Opposite its driven horn, a robot servo needs a free-turning support for the second leg of a sheet-metal fork. Measured outward from the servo cover, it turns on a fixed boss of glass-filled nylon, 5.6 mm across and 3.1 high, under a screw head 7 across and 0.8 thick, and meets the fork's inner face at 4.0; four countersunk 2 × 5 mm thread-forming screws come through the fork's 1.5 mm sheet on a 14 mm circle. The servo slides sideways into the fork, so the support must be able to draw back a few tenths and be held from turning meanwhile; it then swings through up to 180° under about 60 N of radial load, unlubricated, in 700,000 joints a year.

Acetal slides dry on nylon, holds thread-forming screws and moulds in one shot, so the support needs no separate bush. The bore is 5.8 mm, 0.2 over the boss, and bears on about 2 mm of length between lead-ins: 60 / (5.6 × 2) = 5.4 MPa, modest for slow swings. The boss's glass fibres can abrade the acetal once the nylon's moulded skin has worn off, so the bore's wear is still to be tested on a moulded pair.

The disc is 19 mm across and 3.6 thick, which takes the 3.5 mm of screw that passes the fork. Its inner face stands 0.4 off the cover, so it can draw back by that much while the servo slides in. Two flats, 17 apart, let a forked assembly tool hold it square at that moment; neither cover nor fork touches them.

A recess 7.6 across and 1.1 deep sinks the keeper's head 0.1 below the outer face, out of the fork's way. Four blind cores between the screw holes thin the disc, so that it cools evenly and sinks less.

The model, in CadQuery:

```python
"""Idler. z = 0 is the servo's middle; the cover's outside lies at z = -18, and outward is -z.
It floats 0.4 toward the case, which lets the servo into its fork; a tool on the flats holds it square meanwhile."""

import math
import cadquery as cq

PILOT = 1.6
HEAD_H = 0.8
KEEPER_D = 7  # the wide head that keeps an idler on its boss
LEAD_IN = 0.3
FORK = 22  # middle to the outer faces of horn and idler
DRAFT = 0.6
HORN_D = 19
HORN_T = 3.6
HORN_HOLES = [(7 * math.cos(math.radians(a)), 7 * math.sin(math.radians(a))) for a in (45, 135, 225, 315)]
IDLER_BOSS, IDLER_PLAY, IDLER_FLATS = 5.6, 0.2, 17
KEEPER_SEAT = FORK - HEAD_H - 0.1  # under the heads of the idler's keeper and of the horn's centre screw


def posts(points, d, z0, z1, draft):
    """Round posts or holes, d across at z0, that narrow by the draft toward z1."""
    far = d / 2 - abs(z1 - z0) * math.tan(math.radians(draft))
    post = cq.Solid.makeCone(d / 2, far, abs(z1 - z0), cq.Vector(0, 0, z0), cq.Vector(0, 0, z1 - z0))
    return cq.Workplane("XY").pushPoints(points).eachpoint(lambda loc: post.moved(loc))


def lead_ins(points, d, z, way, size=LEAD_IN):
    """Chamfers the mouths, at z, of holes that run up (way 1) or down (-1)."""
    return posts(points, d + 2 * size, z, z + way * (size + 0.1), 45)


def polar(radius, degrees):
    return radius * math.cos(math.radians(degrees)), radius * math.sin(math.radians(degrees))


CENTRE = [(0, 0)]

flats = (
    cq.Workplane(cq.Plane(origin=(0, 0, HORN_T - FORK), xDir=(1, 0, 0), normal=(0, 0, -1)))
    .rect(2 * HORN_D, IDLER_FLATS)
    .extrude(HORN_T, taper=2)
)
pilots = cq.Workplane("XY", origin=(0, 0, -FORK)).pushPoints(HORN_HOLES).circle(PILOT / 2).extrude(HORN_T)

idler = (
    posts(CENTRE, HORN_D, HORN_T - FORK, -FORK, 2)
    .edges("<Z")
    .chamfer(0.4)
    .intersect(flats)
    .cut(posts(CENTRE, IDLER_BOSS + IDLER_PLAY, HORN_T - FORK, -FORK, DRAFT))
    .cut(lead_ins(CENTRE, IDLER_BOSS + IDLER_PLAY, HORN_T - FORK, -1))
    .cut(posts(CENTRE, KEEPER_D + 0.6, -FORK, IDLER_PLAY - KEEPER_SEAT, 2))
    .cut(pilots)
    .cut(lead_ins(HORN_HOLES, PILOT, -FORK, 1, 0.4))
    .cut(posts([polar(5.9, a) for a in range(0, 360, 90)], 2.6, HORN_T - FORK, 1.5 - FORK, 2))  # coring
)

result = idler
```
